- Outer shell and one set of five magnetic poles for one coil of a two-coil stepper motor. Two identical cups meet rim to rim.
- Datum: closed end's outer face, z = 0; the rims meet at z = 4.4 mm. Terminals lie toward +y.
- Rotor: magnet 5 mm across, ten poles; gap about 0.2 mm.
- Opposing poles: five, from z = 4.4 down to 1.8 mm. This cup's poles stand midway between them, one of them 9° anticlockwise of +y, seen from the open end.
- Inner yoke: disc 9.2 mm across, 0.4 mm thick, in the rim. Its two side lugs are 1.66 mm wide, centred at y = 1.5 mm, and reach 9.9 mm across.
- Coil former: 9.1 mm across, 3.57 mm long, against the yoke. Its terminals need 5.6 mm of width and 1.1 mm from the rim.
- Bush: 5.4 mm spigot enters the closed end.
- Body limit 11 mm; 400,000 a year.

Shell and poles carry the same flux, so one piece of soft steel does both: 0.4 mm DC01, drawn to 10 mm outside and 9.2 mm inside, which centres it on the yoke. It is nickel plated.

The five claws are cut as a star in the floor and bent up from its metal. They stand 2.6 mm high, overlap the opposing poles by 0.8 mm, and taper from 1.9 to 0.6 mm. Their flat inner faces leave a 5.4 mm bore, which gives the 0.2 mm gap and guides the bush.

The floor's corner has a 0.2 mm inside radius for drawing. After the draw, the rim gets a window 5.8 mm wide and 1.3 mm deep for the terminals, and two notches 1.7 mm wide that hold the lugs and so the angle between the pole sets. Shallow pits mark the weld spots beside the notches.

The part in OpenSCAD (millimetres):

```openscad
// Cup.

$fn = 96;

CAN_D = 10;
CUP_L = 4.4;
NOTCH_W = 1.7;
NOTCH_L = 0.45;
NOTCH_Y = 1.5;
// the pit that a laser spot leaves on the seam beside each notch
SPOT_D = 0.8;
SPOT_DEPTH = 0.08;
SPOT_ANGLE = 58;
SHEET = 0.4;
BEND_R = 0.2;
// in each cup's rim, for the terminals
WINDOW_W = 5.8;
WINDOW_L = 1.3;
STATOR_BORE = 5.4;
RELIEF_D = 7.3;
CLAWS = 5;
CLAW_H = 2.6;  // as long as the bore's own metal gives
CLAW_ROOT = 1.9;
CLAW_TIP = 0.6;
STEP_ANGLE = 360 / (4 * CLAWS);
CUP_PHASE = STEP_ANGLE / 2;  // the rear stack is the front one turned end for end, so they stand one step apart
KNEE = SHEET + BEND_R;
CLAW_FOOT = STATOR_BORE / 2 + KNEE;
eps = 0.01;

function claw_places(phase) = [for (i = [0 : CLAWS - 1]) 90 + phase + i * 360 / CLAWS];

function arc(centre, r, from, to, steps = 24) = [
    for (i = [0 : steps])
        let (a = from + (to - from) * i / steps)
        centre + r * [cos(a), sin(a)]
];

// The drawn can, with the round opening in its floor
module can() {
    corner = [CAN_D / 2 - KNEE, KNEE];
    rotate_extrude()
        polygon(concat(
            [[RELIEF_D / 2, 0]],
            arc(corner, KNEE, 270, 360),
            [[CAN_D / 2, CUP_L], [CAN_D / 2 - SHEET, CUP_L]],
            arc(corner, BEND_R, 360, 270),
            [[RELIEF_D / 2, SHEET]]
        ));
}

// A tapered claw along +x, with its bend and the tab that roots it in the floor
module claw() {
    bend = [CLAW_FOOT, KNEE];
    tab_end = RELIEF_D / 2 + SHEET;
    intersection() {
        // bent sheet, seen from the side
        rotate([90, 0, 0])
            linear_extrude(CLAW_ROOT + 1, center = true)
                polygon(concat(
                    [[STATOR_BORE / 2, CLAW_H + eps]],
                    arc(bend, KNEE, 180, 270),
                    [[tab_end, 0], [tab_end, SHEET]],
                    arc(bend, BEND_R, 270, 180),
                    [[STATOR_BORE / 2 + SHEET, CLAW_H + eps]]
                ));
        // outline, seen from the axis
        rotate([90, 0, 90])
            linear_extrude(CAN_D / 2)
                polygon([
                    [-CLAW_ROOT / 2, -eps], [CLAW_ROOT / 2, -eps],
                    [CLAW_ROOT / 2, KNEE], [CLAW_TIP / 2, CLAW_H],
                    [-CLAW_TIP / 2, CLAW_H], [-CLAW_ROOT / 2, KNEE]
                ]);
    }
}

module window() {
    translate([-WINDOW_W / 2, 0, CUP_L - WINDOW_L])
        cube([WINDOW_W, CAN_D, WINDOW_L + eps]);
}

module notches() {
    translate([-CAN_D / 2, NOTCH_Y - NOTCH_W / 2, CUP_L - NOTCH_L])
        cube([CAN_D, NOTCH_W, NOTCH_L + eps]);
}

module spot() {
    translate([CAN_D / 2, 0, CUP_L])
        rotate([0, 90, 0])
            cylinder(d = SPOT_D, h = 2 * SPOT_DEPTH, center = true);
}

module cup() {
    difference() {
        union() {
            can();
            for (angle = claw_places(CUP_PHASE))
                rotate(angle) claw();
        }
        window();
        notches();
        for (angle = [90 - SPOT_ANGLE, 90 + SPOT_ANGLE])
            rotate(angle) spot();
    }
}

cup();
```
